A robot's twist joint turns on two 30 x 42 x 7 ball bearings over a servo. Their inner rings sit on a 30 mm spigot whose free end faces the servo's disc horn, and something has to sit between the two and stop the lower inner ring sliding off. Everything is concentric with the joint's axis. The horn is 23 mm across and 5 thick, with four M3 threads on a 14 mm circle. M3 x 16 screws come down through the spigot, with 8.5 mm of it under their heads. The inner ring's face ends at 33.8 mm diameter and the outer ring, which moves against it, begins at 34.4. The bearings may stand up to 4 mm from the horn. The joint passes 3.2 N m at stall and may carry a hanging leg of about 2 kg. We need three a year.

This is a spacer and a retaining washer in one, so a plain disc is enough. Its diameter is 33.6 mm: that reaches 1.8 mm past the spigot all round and covers nearly all of the inner ring's face, yet stays clear of the outer ring.

It is 3 mm thick. With 8.5 mm of spigot above it, a 16 mm screw has 4.5 mm left for the horn's 5 mm of thread, so it grips well without coming through.

Four 3.4 mm holes on the 14 mm circle let the screws pass. Even if friction gave nothing, stall torque would put 3.2 / (4 × 0.007) = 114 N on each screw, or about 13 MPa on the hole's wall. PA12 bears that, and the leg's 20 N is small beside it. For three pieces, printing from nylon powder needs no tooling, and nothing here has to be machined afterwards.

CAD program (OpenSCAD, mm):

```openscad
// Horn plate.

$fn = 96;

CLEARANCE = 3.4;  // hole for a 3 mm screw
HORN_CIRCLE = 14;
HORN_PLATE = 3;
PLATE_D = 33.6;
eps = 0.01;

// Clearance holes for screws, through the depth of grip. This plate has no counterbores: its screws' heads bear higher up, in the spigot.
module passes(hole, grip) {
    translate([0, 0, -eps])
        cylinder(d = hole, h = grip + 2 * eps);
}

module ring_of(circle, count = 4) {
    for (k = [0 : count - 1])
        rotate([0, 0, 360 * (k + 0.5) / count])
            translate([circle / 2, 0, 0])
                children();
}

module horn_plate() {
    difference() {
        cylinder(d = PLATE_D, h = HORN_PLATE);
        ring_of(HORN_CIRCLE)
            passes(CLEARANCE, HORN_PLATE);
    }
}

horn_plate();
```
